- Carries the right rear rotor arm of an amphibious toy, and swings it 45° forward about a level axis across the craft.
- Distances run outboard along that axis from the craft's centreline.
- Bearing: 10.3 mm bore from 22 to 27.4 mm, with an O-ring (10 x 1.5 mm) in a 12.45 mm groove from 23.9 to 25.9 mm.
- Stops: three lugs on the bearing's outer face, 1.4 mm high, out to 6.7 mm radius, 30° wide, at 30°, 150° and 270° from aft, turning upward. They must hold 0.32 N m.
- Screw heads: three on the same face, in line with the lugs at 9.4 mm radius, 2.7 mm across and 1.2 mm high.
- Drive shaft: 4 mm, flats 1.5 mm above and 1 mm below centre, ends at 21.5 mm, tapped M1.6 at 18 mm from above.
- Free space inboard to 12 mm.
- Arm tube: 8 mm; axis crosses at 27.4 mm, sweeps 18.5° aft, rises 26.5°; ends 6.9 mm from the crossing, plus a 1.5 mm bung collar; 1.35 mm screw hole below, at 10.9 mm.
- Leads: two 1.2 mm, two 0.7 mm.
- Wet; 50,000 a year.

One piece has to be bearing, shaft coupling, end stop, tube holder and cable duct. Moulded PA6 is tough enough for the knocks and slides well in the bore.

The journal is 9.95 mm at its outer end and tapers slightly inward; the inner wall of the stop pockets is 9.95 mm across too. In a 10.3 mm bore that leaves 0.35 mm for nylon's swelling. PA6 that is soaked through grows by up to about 3%, or 0.3 mm. A journal of 10.06 mm would leave 0.24 mm, which is enough for short wettings, but once soaked it would bind. The slimmer one still squeezes the O-ring by about 15%, and takes some 0.05 mm off the wall beside the leads. The journal runs in to 14.5 mm, so that it surrounds 7 mm of shaft. An M1.6 screw through a flat on top draws the shaft's upper flat against the socket and takes out the play. The leads pass beside the shaft, where about 0.6 mm of wall remains.

A 15.6 mm hub outside the bearing has three arc pockets. Each is 45° longer than its lug, plus 0.3° at each end, so they set the swing. At 0.32 N m each lug takes about 0.32 / 0.0059 / 3 = 18 N, or some 9 MPa.

The leaning sleeve is moulded part-hollow and drilled to 8.1 mm in a jig, which saves a slanted slide.

CAD program (CadQuery, mm):

```python
"""Right rear root, mirrored from the left one.
x runs aft and y up from the tilt axis; z runs along it from the craft's centreline, and in the result outboard is -z.
The gland is the bearing's outer ring, which carries the lugs."""

import math
import cadquery as cq

ROTOR_X, ROTOR_Y = 107, 106
SWEEP, RISE = 18.5, 26.5  # the arms, in plan and above the level
ROOT_X = 27.4  # where an arm's axis leaves its flange
TILT_Z = 53
TILT_RANGE = 45  # how far the rear rotors lean forward on land and water
ARM_START = 16.5  # the arm's axis meets the pod's floor this far inboard of the rotor
ROOT_Y = ROTOR_Y - (ROTOR_X - ROOT_X) * math.tan(math.radians(SWEEP))
ARM_REACH = (ROTOR_X - ROOT_X) / math.cos(math.radians(SWEEP)) - ARM_START
ARM_LENGTH, ARM_LIFT = ARM_REACH / math.cos(math.radians(RISE)), ARM_REACH * math.tan(math.radians(RISE))
DRAFT = 0.7
PILOT = {1.4: 1.1, 1.7: 1.35, 2: 1.6}
CLEAR = {1.4: 1.6, 1.6: 1.8, 1.7: 1.9, 2: 2.2}
THREAD = 1.6
GLAND_ANGLES = (30, 150, 270)
STOP_R, STOP_H, STOP_ARC, STOP_PLAY = 6.7, 1.4, 30, 0.3  # the gland's lugs that end the tilt; arc and play in degrees
JOURNAL_D = 10
JOURNAL_OUTER = 9.95  # the journal at the hub, which must still turn in its 10.3 bore when the nylon is soaked
TUBE_D = 8
TUBE_TO = 68.5
BUNG_COLLAR = 1.5
ROOT_SEAT_END = TUBE_TO + BUNG_COLLAR
SLEEVE_D = 9.7
SLEEVE_FLAT = 5.7
ROOT_MOUTH = 57
TUBE_SCREWS, SLEEVE_TAPER = (26.5, 64.5), 0.011
TUBE_SEAT = 8.1
SEAT_MOUTH = 8.5
DRILL_POINT = 118
MOUTH_PIN = 6.3
ROOT_BORE = (5.5, ARM_LENGTH + 1)
HUB_D, HUB_Z, HUB_T, JOURNAL_END = 15.6, ROOT_X + 0.15, 2.6, 14.5
CROSS_D = 4
CROSS_FLAT = 1.5
CROSS_UNDER = -1
CROSS_HALF = 21.5
CROSS_HOLE = 18


def cone(d, z0, z1, at=(0, 0), draft=DRAFT):
    """A round solid, d across at z0, that narrows toward z1 by its draft."""
    length = abs(z1 - z0)
    base, way = cq.Vector(at[0], at[1], z0), cq.Vector(0, 0, math.copysign(1, z1 - z0))
    if not draft:
        return cq.Workplane(obj=cq.Solid.makeCylinder(d / 2, length, base, way))
    return cq.Workplane(obj=cq.Solid.makeCone(d / 2, d / 2 - length * math.tan(math.radians(draft)), length, base, way))


def wedge(x0, x1, y0, y1, z0, z1, draft=DRAFT):
    """A block of that plan at z0, which narrows toward z1 by its draft."""
    lean = abs(z1 - z0) * math.tan(math.radians(draft))
    return (
        cq.Workplane("XY", origin=((x0 + x1) / 2, (y0 + y1) / 2, z0))
        .rect(x1 - x0, y1 - y0)
        .workplane(offset=z1 - z0)
        .rect(x1 - x0 - 2 * lean, y1 - y0 - 2 * lean)
        .loft(ruled=True)
    )


def rounded(corners, z=0):
    """A closed outline through corners (x, y, radius)."""
    points, ends = [cq.Vector(x, y) for x, y, r in corners], []
    for k, (x, y, r) in enumerate(corners):
        at = points[k]
        back, ahead = (points[k - 1] - at).normalized(), (points[(k + 1) % len(points)] - at).normalized()
        half = math.acos(back.dot(ahead)) / 2
        arc = (
            at + back * (r / math.tan(half)),
            at + (back + ahead).normalized() * (r / math.sin(half) - r),
            at + ahead * (r / math.tan(half)),
        )
        ends.append([(p.x, p.y) for p in arc])
    outline = cq.Workplane("XY", origin=(0, 0, z)).moveTo(*ends[-1][2])
    for first, middle, last in ends:
        outline = outline.lineTo(*first).threePointArc(middle, last)
    return outline.close().val()


def inset(corners, by):
    """The corners of an anticlockwise outline, moved inward."""
    points, moved = [cq.Vector(x, y) for x, y, r in corners], []
    for k, corner in enumerate(corners):
        before, at, after = points[k - 1], points[k], points[(k + 1) % len(points)]
        a, b = (cq.Vector(p.y - q.y, q.x - p.x).normalized() for p, q in ((before, at), (at, after)))
        at = at + (a + b) * (by / (1 + a.dot(b)))
        moved.append((at.x, at.y, max(corner[2] - by, 0.4)))
    return moved


def drafted(corners, z0, z1, draft=DRAFT):
    """A prism on an anticlockwise outline at z0, which narrows toward z1."""
    lean = abs(z1 - z0) * math.tan(math.radians(draft))
    return cq.Workplane(obj=cq.Solid.makeLoft([rounded(corners, z0), rounded(inset(corners, lean), z1)], True))


def sector(r0, r1, a0, a1, z0, z1):
    """A piece of a ring between two angles."""
    return (
        cq.Workplane("XZ")
        .polyline([(r0, z0), (r1, z0), (r1, z1), (r0, z1)])
        .close()
        .revolve(a1 - a0, (0, 0, 0), (0, 1, 0))
        .rotate((0, 0, 0), (0, 0, 1), a0)
    )


def d_section(play, z0, z1, draft=0, under=CROSS_UNDER):
    """The cross shaft's section along z, between its two flats."""
    return cone(CROSS_D + 2 * play, z0, z1, draft=draft).intersect(
        wedge(-CROSS_D, CROSS_D, under - play, CROSS_FLAT + play, z0, z1, draft)
    )


REAR_SEAT = cq.Plane((0, ROOT_Y, TILT_Z), (0, 1, 0), (1, 0, 0))
ARM = cq.Plane(
    (ARM_START, 0, 0),
    (-math.sin(math.radians(RISE)), 0, -math.cos(math.radians(RISE))),
    (math.cos(math.radians(RISE)), 0, -math.sin(math.radians(RISE))),
)
POD_PLACE = cq.Location((ROTOR_X, ROTOR_Y, TILT_Z + ARM_LIFT), (0, 0, 1), SWEEP - 180)
# The frame of the left arm, seen from its seat on the hull.
LEFT_ARM = cq.Location(REAR_SEAT).inverse * POD_PLACE * cq.Location(ARM)


def on_arm(body):
    return cq.Workplane(obj=body.val().moved(LEFT_ARM))


def sleeve_section(grow, z):
    """Round on top, with a flat for the screw's head below."""
    r, flat, a = SLEEVE_D / 2 + grow, SLEEVE_FLAT + grow, math.radians(50)
    x, y = r * math.cos(a), r * math.sin(a)
    heel = y - (flat - x) / math.tan(a)
    return (
        cq.Workplane("XY", origin=(0, 0, z))
        .moveTo(x, y)
        .threePointArc((-r, 0), (x, -y))
        .lineTo(flat, -heel)
        .lineTo(flat, heel)
        .close()
        .val()
    )


def sleeve(mouth, foot):
    spread = abs(foot - mouth) * SLEEVE_TAPER
    return cq.Workplane(obj=cq.Solid.makeLoft([sleeve_section(0, mouth), sleeve_section(spread, foot)], True))


def sleeve_bore(mouth, stop, bore, end):
    slope = 1 / math.tan(math.radians(DRILL_POINT / 2))
    return (
        cq.Workplane("XZ")
        .polyline([
            (0, mouth),
            (SEAT_MOUTH / 2, mouth),
            (TUBE_SEAT / 2, mouth + (SEAT_MOUTH - TUBE_SEAT) / 2),
            (TUBE_SEAT / 2, stop),
            (bore / 2, stop + (TUBE_SEAT - bore) / 2 * slope),
            (bore / 2, end),
            (0, end + bore / 2 * slope),
        ])
        .close()
        .revolve(360, (0, 0, 0), (0, 1, 0))
    )


def mouth_core(mouth, stop):
    """What a pin that enters the slanted sleeve's mouth along z can core before the drill."""
    x, y, z = (LEFT_ARM * cq.Location((0, 0, mouth))).toTuple()[0]
    pin = cone(MOUTH_PIN, z + 3, z - 20, (x, y))
    return pin.intersect(on_arm(cone(TUBE_SEAT - 0.5, stop, 2 * mouth - stop, draft=0)))


def root_hollow(pin):
    """The core of a root's spigot runs on into the sleeve, as far as the wall of its bore."""
    bore = on_arm(cone(TUBE_SEAT - 0.5, ROOT_MOUTH, ARM_LENGTH + 20, draft=0))
    return pin.intersect(bore.union(cq.Workplane("XY").box(40, 40, ROOT_X + 0.5, centered=(True, True, False))))


WIRE_WAY = [(1.3, -1.3, 0.5), (4.1, -1.3, 0.8), (4.1, 1.3, 1.5), (2.7, 3.3, 1), (1.3, 3.3, 0.5)]  # beside the cross shaft
ROOT_SCREW_SEAT = 4.2
SOCKET_END, SOCKET_PLAY = CROSS_HALF + 0.3, 0.02
JOURNAL_PIN = (
    d_section(SOCKET_PLAY, JOURNAL_END, SOCKET_END)
    .union(d_section(SOCKET_PLAY + 0.3, JOURNAL_END, JOURNAL_END + 0.6, 30))
    .union(d_section(SOCKET_PLAY, SOCKET_END, 45, 0.6))
    .union(drafted(WIRE_WAY, JOURNAL_END, 45, 0.6))
)


def stop_pockets():
    """Arcs in the hub's inner face, in which the gland's lugs run from the flight stop to the driving stop."""
    half = STOP_ARC / 2 + STOP_PLAY
    return [
        sector(JOURNAL_OUTER / 2, STOP_R + 0.2, a - half - TILT_RANGE, a + half, HUB_Z, ROOT_X + STOP_H + 0.25)
        for a in GLAND_ANGLES
    ]


def rear_root_blank():
    above = cq.Workplane("XY", origin=(0, 0, HUB_Z + HUB_T - 1)).box(40, 40, 40, centered=(True, True, False))
    root = on_arm(sleeve(ROOT_MOUTH, ARM_LENGTH + 5)).intersect(above)
    root = root.union(cone(HUB_D, HUB_Z, HUB_Z + HUB_T, draft=2))
    # journal, socket of the cross shaft, and a flat for its screw
    root = root.union(cone(JOURNAL_OUTER, HUB_Z, JOURNAL_END, draft=0.6).faces("<Z").edges().chamfer(0.4))
    root = root.cut(root_hollow(JOURNAL_PIN)).cut(mouth_core(ROOT_MOUTH, TUBE_TO))
    root = root.cut(wedge(-4, 4, ROOT_SCREW_SEAT - 0.04, 6, JOURNAL_END, CROSS_HOLE + 2))
    for pocket in stop_pockets():
        root = root.cut(pocket)
    return root


def make_rear_root_left():
    """Lies on REAR_SEAT. Its screw draws the cross shaft's flat against the socket, so that both arms and the shaft are one beam."""
    tube_screw = (
        cq.Workplane("YZ", origin=(SLEEVE_FLAT + 1, 0, TUBE_SCREWS[1]))
        .circle(PILOT[1.7] / 2)
        .extrude(TUBE_D / 2 - 1 - (SLEEVE_FLAT + 1))
    )
    cross_screw = cq.Workplane("XZ", origin=(0, 0, CROSS_HOLE)).circle(CLEAR[THREAD] / 2).extrude(-JOURNAL_D)
    return (
        rear_root_blank()
        .cut(on_arm(sleeve_bore(ROOT_MOUTH, ROOT_SEAT_END, *ROOT_BORE)))
        .cut(on_arm(tube_screw))
        .cut(cross_screw)
    )


result = make_rear_root_left().mirror("XY")
```
